Design a propeller blade for a beginner's quadcopter, for the rotors that turn clockwise seen from above. Two blades make a rotor, which should lift 52 g at 5,100 rpm and 72 g at 6,000.

Each blade swings on a 2.6 mm steel pin, 6.7 mm from the rotor axis, in a gap 2.4 mm high between hub and top plate. It must turn freely, so that it swings out by itself and folds back when it hits something. A column in the hub, 5.9 mm along the line of the pins and 7.0 across, is there to stop it just past 90°. Round each pin, hub and plate reach out 3.6 mm.

Keep the tip within 90 mm of the rotor axis, because of the next rotor. The arm passes 7.5 mm below the gap's lower face, and the gear cap on it, within 13 mm of the rotor axis, rises to 4.9 mm below that face. People will fly it into hedges, walls and fingers. Quantity: 200,000 a year.

Strikes choose the material: polypropylene bends and recovers where a stiffer plastic would chip. It is light too. At about 1.1 g, centred 38 mm from the axis, the blade pulls on its pin with 16 N at 6,000 rpm, or 3 MPa on the eye.

The eye is 2.1 mm thick with a 2.8 mm bore. That leaves 0.3 mm of play in the gap and 0.2 mm on the pin, so the blade swings out freely.

The tip is 81 mm from the rotor axis, since a large, slow disc needs less power for its lift. The chord is about 18 mm near the root and narrows to a round tip. Pitch falls from 19° near the root to about 6° towards the tip, because the outer part moves faster. The middle thins from about 1.6 to 0.95 mm, and the edges are about 0.8 mm, which fills in the mould and is blunter on a finger. The lowest edge stays over 2 mm above the arm. Folded, the blade passes about 1 mm above the gear cap.

The model, in CadQuery:

```python
"""Blade B. The origin is on the pin's axis, 6.7 mm from the rotor's, and the tip lies toward +x.
z counts from the arm's underside, so the gap's lower face is at 22.2."""

import cadquery as cq

RUN = 0.2
HUB_Z = 17.9
HUB_DECK = 22.2
HUB_TOP = 24.6
PIN_D = 2.6
BLADE_PLAY = 0.3
EYE_R, NECK_W, NECK_L, NECK_R = 3.5, 7.1, 6, 2.4
BLADE_ROWS = [(-6, 7.5, 23.7, -13.5, 16.6, 2.2, 1.7), (8, 7.5, 24, -13.4, 16.8, 1.9, 1.6), (22, 7.5, 24.5, -12.3, 18.1, 1.5, 1.4),
              (36, 7.4, 24.8, -10.3, 20.2, 1.1, 1.2), (50, 6.9, 25, -8.2, 22.3, 0.8, 1.05), (64, 5.9, 25.2, -6, 24, 0.5, 0.95), (78, 4.6, 25.2, -4.2, 24.9, 0.3, 0.9)]
BLADE_EDGE = 0.7
BLADE_ROOT = 4
BLADE_LEADING = [(BLADE_ROOT, 3), (9, 4.9), (16, 6.3), (27, 6.7), (40, 6.5), (53, 5.8), (64, 4.8), (70, 4)]
BLADE_TIP = (74.5, 0.8)
BLADE_TRAILING = [(70, -3.9), (53, -6.9), (38, -9.2), (25, -11.1), (15, -12)]
BLADE_HEEL = [(10.4, -10.8), (7.2, -6.9), (BLADE_ROOT, -3)]


def camber_line(row, lift=0.0):
    """Three points (y, z) across the blade: on its middle surface, or with lift 1 or -1 on its back or face."""
    x, y0, z0, y1, z1, camber, thick = row
    return [(y0, z0 + lift * BLADE_EDGE / 2), ((y0 + y1) / 2, (z0 + z1) / 2 + camber + lift * thick / 2), (y1, z1 + lift * BLADE_EDGE / 2)]


def aerofoil(row):
    back, face = camber_line(row, 1), camber_line(row, -1)[::-1]
    return (
        cq.Workplane("YZ", origin=(row[0], 0, 0))
        .spline(back)
        .lineTo(*face[0])
        .spline(face[1:], includeCurrent=True)
        .close()
        .val()
    )


def make_blade_a():
    """Turns anticlockwise, seen from above."""
    blade = cq.Workplane(obj=cq.Solid.makeLoft([aerofoil(row) for row in BLADE_ROWS]))

    leading = cq.Workplane("XY").spline(BLADE_LEADING).val()
    trailing = cq.Workplane("XY").spline(BLADE_TRAILING).val()
    outline = (
        cq.Workplane("XY", origin=(0, 0, HUB_Z - 5))
        .spline(BLADE_LEADING)
        .spline([BLADE_TIP, BLADE_TRAILING[0]], tangents=[leading.tangentAt(1), trailing.tangentAt(0)], includeCurrent=True)
        .spline(BLADE_TRAILING[1:], includeCurrent=True)
        .spline(BLADE_HEEL, tangents=[trailing.tangentAt(1), cq.Vector(-0.6, 0.8, 0)], includeCurrent=True)
        .close()
        .extrude(20)
    )

    neck = (
        cq.Workplane("XY", origin=(-EYE_R, 0, HUB_DECK + BLADE_PLAY / 2))
        .box(EYE_R + NECK_L, NECK_W, HUB_TOP - HUB_DECK - BLADE_PLAY, centered=(False, True, False))
        .edges("|Z and <X").fillet(EYE_R)
        .edges("|Z and >X").fillet(NECK_R)
        .faces(">Z").workplane(origin=(0, 0, 0))
        .hole(PIN_D + RUN)
    )
    return blade.intersect(outline).union(neck)


result = make_blade_a().mirror("XZ")
```
